This is the moving part of a small slide: it carries the tool and is also the outer race of the ball guide. Datums: tool face and front end.

- Balls of 2.5 mm run 12.25 to each side, 8.5 from the tool face, round a fixed block 24 wide whose near side is 5.5 from it. The fixed body begins at 12.
- The guide, 51.4 long with its ends, must stay covered over a 50 mm stroke.
- Tool: six M4 on 34 x 20, first pair 9 back; 4 mm pins on the centre line at 9 and 43.
- 7 mm bolt heads pass through at 19.5, 58.5 and 97.5.
- Front plate, 39 wide: two M3 at ±15.5, 5 from the tool face.
- User stops: two M4, 10 apart, centred 75.5 back on each side.

Loads: 2 kg; in pitch 7.6 N·m, briefly 15. Dusty air. 4,000 a year.

Covering 51.4 mm of guide over a 50 mm stroke needs at least 101.4 mm; I make the channel 104. It is 39 wide to match the plate, and 11.5 high, 0.5 short of the body.

The raceways must be hard and the outside shouldn't rust, so it is 420 stainless. Milled from bar, the 25 mm channel would waste over a third of the steel, so I cast it by lost wax and machine only where things fit. The raceways are induction hardened and ground as gothic arches of R1.33, with a relief groove in each root. Side walls 7 mm thick keep over 4.5 mm of steel behind that groove, even at the milled stop seats.

The tool rests on two strips, 9 mm wide and 0.3 proud, so only those are ground on that face. The floor is 5 mm, with the tool threads right through it. The block is 0.5 mm beyond, so tool screws may not enter further than 5 mm.

CAD program (build123d, mm):

```python
"""Table."""

import math
from build123d import *

CLOSED_L = 112
WIDTH = 39
RACE_Z = 8.5
LEAD = 0.3  # lead-in chamfer
SIDES = (-1, 1)
PITCH = {2: 0.4, 2.5: 0.45, 3: 0.5, 4: 0.7, 5: 0.8}
POINT_ANGLE = 140
MOUNT_PITCH = 39
MOUNT_XS = [-17.5 - k * MOUNT_PITCH for k in range(3)]  # the fixed body's mounting holes, from the body's front face; their M4 bolts go in through the table
PIN_D = 4
PIN_SLOT_L = 5
PLATE_T, GAP = 8, 2  # GAP lies between plate and body when closed
TABLE_L, TABLE_H = CLOSED_L - PLATE_T, 11.5
CHANNEL_W, FLOOR_T, CHANNEL_R = 25, 5, 0.8
STRIP_Y, STRIP_W, STRIP_H = 10, 9, 0.3
TABLE_BEVEL = 1.5
TOOL_XS = [-9 - k * 34 for k in range(3)]  # M4 x 0.7 on 34 x 20
ACCESS_D = 9
ACCESS_XS = [x - GAP for x in MOUNT_XS]
SEAT_X, SEAT_W, SEAT_DEPTH, SEAT_PITCH, SEAT_TAP = -75.5, 22, 0.5, 10, (4, 5.1)  # M4 seats of the optional stop block
SCREW_Z = 5
DATUM_Z, DATUM_DEPTH = 5.5, 0.3  # V line on the reference side
PLATE_SCREW_Y = 15.5
PLATE_SCREW_TAP = (6.5, 8)
BALL_D = 2.5
GUIDE_GAP = 0.5
RACE_Y = (CHANNEL_W - GUIDE_GAP) / 2
ARCH_R, CONTACT_ANGLE = 1.33, 45
ARCH_SHIFT = (ARCH_R - BALL_D / 2) * math.cos(math.radians(CONTACT_ANGLE))  # of a flank's centre from the ball's, in y and in z
ROOT_W = 1.1
TABLE_ROOT = 2
BASE = (Align.CENTER, Align.CENTER, Align.MIN)


def face_at(point, normal):
    return Plane(origin=point, z_dir=normal).location


def tap_drill(size):
    return round(size - PITCH[size], 2)


def point_length(d):
    return d / 2 / math.tan(math.radians(POINT_ANGLE / 2))


def turned(*profile):
    """A solid of revolution about z, from (diameter, z) corners."""
    with BuildPart(mode=Mode.PRIVATE) as part:
        with BuildSketch(Plane.XZ):
            with BuildLine():
                Polyline([(d / 2, z) for d, z in profile], close=True)
            make_face()
        revolve(axis=Axis.Z)
    return part.part


def tapped(size, thread_depth, drill_depth):
    """Cutter for a blind tapped hole."""
    core = tap_drill(size)
    return turned((0, 0), (size, 0), (size, -thread_depth), (core, -thread_depth), (core, -drill_depth), (0, -drill_depth - point_length(core)))


def countersink(d, lead=LEAD):
    """Cutter for the chamfer at a hole's mouth."""
    return turned((0, 0), (d + 2 * lead, 0), (0, -d / 2 - lead))


def table_flank():
    """(diameter, x) corners along a flank of the raceways: straight, with a chamfer at each end for balls and scraper lips."""
    d = 2 * ARCH_R
    return [(d + 2 * LEAD, -TABLE_L), (d, LEAD - TABLE_L), (d, -LEAD), (d + 2 * LEAD, 0)]


def raceway(flank, root, way):
    """Cutter about a ball row for a gothic arch and its relief groove, which lies toward way * y."""
    start, end = flank[0][1], flank[-1][1]
    with BuildPart(mode=Mode.PRIVATE) as cutter:
        for s, mode in zip(SIDES, (Mode.ADD, Mode.INTERSECT)):
            with Locations(Plane(origin=(0, -way * ARCH_SHIFT, s * ARCH_SHIFT), x_dir=(0, -way, 0), z_dir=(1, 0, 0))):
                add(turned((0, start), *flank, (0, end)), mode=mode)
        with Locations(((start + end) / 2, way * root / 2, 0)):
            Box(end - start, root, ROOT_W)
    return cutter.part


def table_section(stock=0):
    """The finished channel's outline; stock, if given, is added on its two strips."""
    with BuildSketch(mode=Mode.PRIVATE) as section:
        with Locations((0, STRIP_H)):
            Rectangle(WIDTH, TABLE_H - STRIP_H, align=(Align.CENTER, Align.MIN))
        chamfer(section.vertices(), TABLE_BEVEL)
        with Locations([(s * STRIP_Y, -stock) for s in SIDES]):
            Rectangle(STRIP_W, STRIP_H + stock, align=(Align.CENTER, Align.MIN))
        with Locations((0, FLOOR_T)):
            RectangleRounded(CHANNEL_W, TABLE_H, CHANNEL_R, align=(Align.CENTER, Align.MIN), mode=Mode.SUBTRACT)
    return section.sketch


with BuildPart() as table:
    with BuildSketch(Plane.YZ):
        add(table_section())
        with Locations((-WIDTH / 2, DATUM_Z)):
            RegularPolygon(DATUM_DEPTH, 4, mode=Mode.SUBTRACT)
    extrude(amount=TABLE_L, dir=(-1, 0, 0))
    for s in SIDES:
        with Locations((0, s * RACE_Y, RACE_Z)):
            add(raceway(table_flank(), TABLE_ROOT, s), mode=Mode.SUBTRACT)
    # Tool holes, locating hole and slot, and access to the mounting bolts
    with BuildSketch():
        with Locations([(x, s * STRIP_Y) for x in TOOL_XS for s in SIDES]):
            Circle(4 / 2)
        with Locations((TOOL_XS[0], 0)):
            Circle(PIN_D / 2)
        with Locations((TOOL_XS[1], 0)):
            SlotOverall(PIN_SLOT_L, PIN_D)
        with Locations([(x, 0) for x in ACCESS_XS]):
            Circle(ACCESS_D / 2)
    extrude(amount=FLOOR_T, mode=Mode.SUBTRACT)
    with Locations([face_at((x, s * STRIP_Y, 0), (0, 0, -1)) for x in TOOL_XS for s in SIDES]):
        add(countersink(4), mode=Mode.SUBTRACT)
    # Stop block seats
    with Locations([(SEAT_X, s * WIDTH / 2, 0) for s in SIDES]):
        Box(SEAT_W, 2 * SEAT_DEPTH, TABLE_H, align=BASE, mode=Mode.SUBTRACT)
    with Locations([face_at((SEAT_X + k * SEAT_PITCH / 2, s * (WIDTH / 2 - SEAT_DEPTH), SCREW_Z), (0, s, 0)) for s in SIDES for k in SIDES]):
        add(tapped(4, *SEAT_TAP), mode=Mode.SUBTRACT)
        add(countersink(4), mode=Mode.SUBTRACT)
    # Front plate screws
    with Locations([face_at((0, s * PLATE_SCREW_Y, SCREW_Z), (1, 0, 0)) for s in SIDES]):
        add(tapped(3, *PLATE_SCREW_TAP), mode=Mode.SUBTRACT)

result = table.part
```
